This is the hot plate under each of a chiller's two heat pumps, 1,200 a year. Zero is the centre of its upper face, x across the air tunnel and y along it. Six Peltier modules, 40 x 40 mm, lie on it at x -60, 0 and 60, y ±34. They give it up to 364 W, a quarter of the 400 W load plus 1,056 W of module power. Twelve M4 screws from the plate above arrive at the same x, y ±6 and ±62, and pull 1,100 N each. Fins are bonded underneath, with lanes only 12 and 24 mm wide at the screws. A 240 x 222 mm foam seal presses on it round the modules. The tunnel's walls, 258 mm apart, bear on the edges and are screwed to them with M4 at y ±96, 4 mm below the upper face. The next heat pump follows at 232 mm.

Heat and clamp force decide this plate. It is 258 x 226 x 8 mm, milled from 6061-T6 aluminium, which conducts well and holds threads.

Each module sits in a seat 42 mm square and 0.5 mm deep, which locates it while the stack is built. The corners have a 3 mm radius for the cutter and still clear the module's square corners.

Below the seats 7.5 mm remains. Two screws bend a strip 60 mm wide over each module: 1,100 N x 18 mm / (60 x 7.5² / 6 mm³) = 35 MPa, far below yield. Through the same metal, 364 W over six modules of 16 cm² drops only about 1.7 K at 167 W/mK.

The twelve clamp holes are tapped M4 through the full 8 mm, so nobody has to hold nuts between the fins. Four more M4 threads, 10 mm deep, take the wall screws, with 2 mm of metal above and below.

The model, in FreeCAD:

```python
"""Lower sink base, modelled upside down: z points down from its upper face, where the seats are."""

import FreeCAD as App
import Part
from FreeCAD import Vector

BOTH = (-1, 1)
T = 2
SIDE = 220
DIVIDER_X = 40
BASE_W, BASE_L, BASE_T = SIDE - T + DIVIDER_X, 226, 8
SEAT = 42
SEAT_R = 3
SEAT_T = 0.5
COLUMNS, ROW = (-60, 0, 60), 34
SEATS = [(x, s * ROW) for s in BOTH for x in COLUMNS[::s]]  # in the order in which the modules are wired in series
CLAMPS = [(x, y + s * 28) for x, y in SEATS for s in BOTH]
MOUNT_Y, EDGE_TAP, EDGE_DRILL = 96, 10, 13

# each mount: its point on the edge and the way out of the base
BASE_MOUNTS = [
    (Vector(s * BASE_W / 2, t * MOUNT_Y, BASE_T / 2), Vector(s, 0, 0))
    for s in BOTH
    for t in BOTH
]
hole = 4

base = Part.makeBox(BASE_W, BASE_L, BASE_T, Vector(-BASE_W / 2, -BASE_L / 2, 0))
cuts = []

# flat seats that locate the modules
seat = Part.makeBox(SEAT, SEAT, SEAT_T, Vector(-SEAT / 2, -SEAT / 2, 0))
seat = seat.makeFillet(SEAT_R, [e for e in seat.Edges if e.BoundBox.ZLength > SEAT_T / 2])
for x, y in SEATS:
    cuts.append(seat.translated(Vector(x, y, 0)))

for x, y in CLAMPS:
    cuts.append(Part.makeCylinder(hole / 2, BASE_T, Vector(x, y, 0)))

for point, way in BASE_MOUNTS:
    tap = Part.makeCylinder(4 / 2, EDGE_TAP, point, -way)
    bore = Part.makeCylinder(3.3 / 2, EDGE_DRILL, point, -way)
    cuts.append(tap.fuse(bore))

result = base.cut(cuts).removeSplitter()
Part.show(result)
```
